- Carries one driven wheel of a toy robot and turns with it at 40 rpm.
- All distances are from the robot's mid-plane, going outward.
- A backing wall faces the inner end at 0.6 mm. A bore of 4.35 mm runs from there to 2.25 mm.
- A gear, 2.4 to 5.4 mm out, turns loose on the shaft; its web ends at 3.5 mm, and a slip clutch begins at 3.6 mm. The clutch, 1.8 mm long, is fixed to the shaft and passes 40 mN m.
- The outer bearing runs from 19 to 21.8 mm, with a 2.65 mm bore. The shaft is pushed through it from inside.
- The wheel hub starts at 22 mm and its blind hole ends at 29.3 mm. It is pressed on last, against the backing wall.
- The tyre, centred at 27 mm, takes 25 N upward.
- Make 200,000 a year.

Everything is fitted from the outer end, so the diameters must fall toward it: 4.2, 3.2, 2.5 and 2 mm. That is a headed part, made from low-carbon steel wire without turning.

The 4.2 mm head runs in the case and meets the backing wall when the hub is pressed on. The gear turns on the 3.2 mm step, and can't pass the head. The clutch is pressed on the 2.5 mm part, which also runs in the outer bearing.

Clutch and hub need knurls to pass 40 mN m. On smooth wire, friction alone would have to hold 40 / 1.25 = 32 N round the clutch's bore, and its acetal creeps until the press slackens. So twelve ridges are rolled on each seat: 2.65 mm across from 3.8 to 5.2 mm for the clutch, and 2.15 mm across from 22.5 to 28.8 mm for the hub. Under the clutch they offer 12 × 0.075 × 1.4 = 1.26 mm², so 32 N comes to 25 MPa, which acetal carries. A knurl adds about 0.15 mm to the wire's diameter, so on the 2 mm end it still goes through the 2.65 mm bearing without scoring it.

The thin end is the weakest place. At 22.15 mm the tyre load gives 25 × 4.85 = 121 N mm, and over 0.785 mm³ that is 154 MPa, which drawn steel carries. The shaft is 28.55 mm long and bottoms in the hub, so the press needs no gauge.

The part in CadQuery (millimetres):

```python
"""Wheel shaft, along Z: its inner end is at Z = 0, which lies 0.75 mm from the robot's mid-plane, and Z points outward."""

import cadquery as cq

THIN = 1.2
BELLY_W = 21.8
OUTPUT_W = 3
END_PLAY = 0.15
OUTPUT_Y = 2.4
CLUTCH_W = 1.8
CLUTCH_Y = OUTPUT_Y + OUTPUT_W - CLUTCH_W
SHAFT_HEAD_D, SHAFT_SEAT_D, SHAFT_D, SHAFT_END_D = 4.2, 3.2, 2.5, 2
SHAFT_Y, SHAFT_STEP_Y, SHAFT_END_Y = THIN / 2 + END_PLAY, BELLY_W + 0.1, 29.3
KNURL, RIDGES, RIDGE_W = 0.15, 12, 0.15  # what a knurl adds to the wire's diameter, and the number and width of its ridges
# Knurls under the clutch and in the hub: diameter of the wire, from and to
KNURLS = [(SHAFT_D, CLUTCH_Y + 0.2, CLUTCH_Y + CLUTCH_W - 0.2), (SHAFT_END_D, 22.5, SHAFT_END_Y - 0.5)]


def shaft_profile():
    head, seat, journal, end = [d / 2 for d in (SHAFT_HEAD_D, SHAFT_SEAT_D, SHAFT_D, SHAFT_END_D)]
    corners = [(0, SHAFT_Y), (head - 0.2, SHAFT_Y), (head, SHAFT_Y + 0.2), (head, OUTPUT_Y), (seat, OUTPUT_Y), (seat, CLUTCH_Y), (journal, CLUTCH_Y),
               (journal, SHAFT_STEP_Y), (end, SHAFT_STEP_Y + journal - end), (end, SHAFT_END_Y - 0.3), (end - 0.3, SHAFT_END_Y), (0, SHAFT_END_Y)]
    return [(r, y - SHAFT_Y) for r, y in corners]


shaft = cq.Workplane("XZ").polyline(shaft_profile()).close().revolve(360, (0, 0), (0, 1))
for d, start, end in KNURLS:
    ridge_h = 0.3 + KNURL / 2  # rooted 0.3 deep in the wire
    ridges = (
        cq.Workplane("XY")
        .workplane(offset=start - SHAFT_Y)
        .polarArray(d / 2 - 0.3 + ridge_h / 2, 180 / RIDGES, 360, RIDGES)
        .rect(ridge_h, RIDGE_W)
        .extrude(end - start)
    )
    shaft = shaft.union(ridges)

result = shaft
```
